The autopilot of a survey plane lies under a lift-off cover, in an opening with no wall near the cover's rear edge. Something has to span that opening and hold the magnets that the cover snaps onto.

- The opening is 106.4 mm wide between foam edges, which can be recessed to take the ends.
- Two disc magnets, 8 mm in diameter and 3 mm high, sit 30 mm to each side of the middle. Their faces must lie level with the cover's seat.
- Allow a pull of 10 N at each magnet as the cover is lifted.
- The autopilot's top is 24 mm below the seat, and a soft hose runs between; keep the part shallow.
- Indoor and field handling, dry.
- One per plane, 1,000 a year.

This is a small beam with two magnets in it. I cut it by laser from 3 mm plywood: the magnets are 3 mm high, so through-holes of 8.1 mm hold them flush on both faces and leave a glue gap, with no pocket to mill.

It is 116 mm long, which puts 4.8 mm of each end on the foam edges. The width is 16 mm, so that wood remains beside the magnets. At a magnet's hole 7.9 mm is left. With 10 N on each magnet, 23 mm in from the edge of the opening, the stress there is 232 / 11.9 = 20 MPa, which plywood with its outer grain along the strip carries. The depth of 3 mm leaves 21 mm over the autopilot for the hose.

CAD program (CadQuery, mm):

```python
"""Magnet strip. Its underside lies on z = 0, its middle at the origin; its top, z = 3, comes level with the cover's seat.

COVER_MAGNETS gives places in the plane; the first of its three magnets is not in this strip.
"""

import cadquery as cq

PLY = 3
PLAY = 0.1  # on the diameter of a magnet's hole, for glue
MAGNET_D = 8
LEDGE = 18
COVER_FRONT = -31
COVER_SEAT = 271
STRIP_Y, STRIP_HALF, STRIP_WIDE = 59, 58, 16
COVER_MAGNETS = [(0, COVER_FRONT + LEDGE / 2, COVER_SEAT), (30, STRIP_Y, COVER_SEAT), (-30, STRIP_Y, COVER_SEAT)]

plate = (
    cq.Workplane("XY")
    .rect(2 * STRIP_HALF, STRIP_WIDE)
    .pushPoints([(x, 0) for x, y, z in COVER_MAGNETS[1:]])
    .circle((MAGNET_D + PLAY) / 2)
    .extrude(PLY)
)

result = plate
```
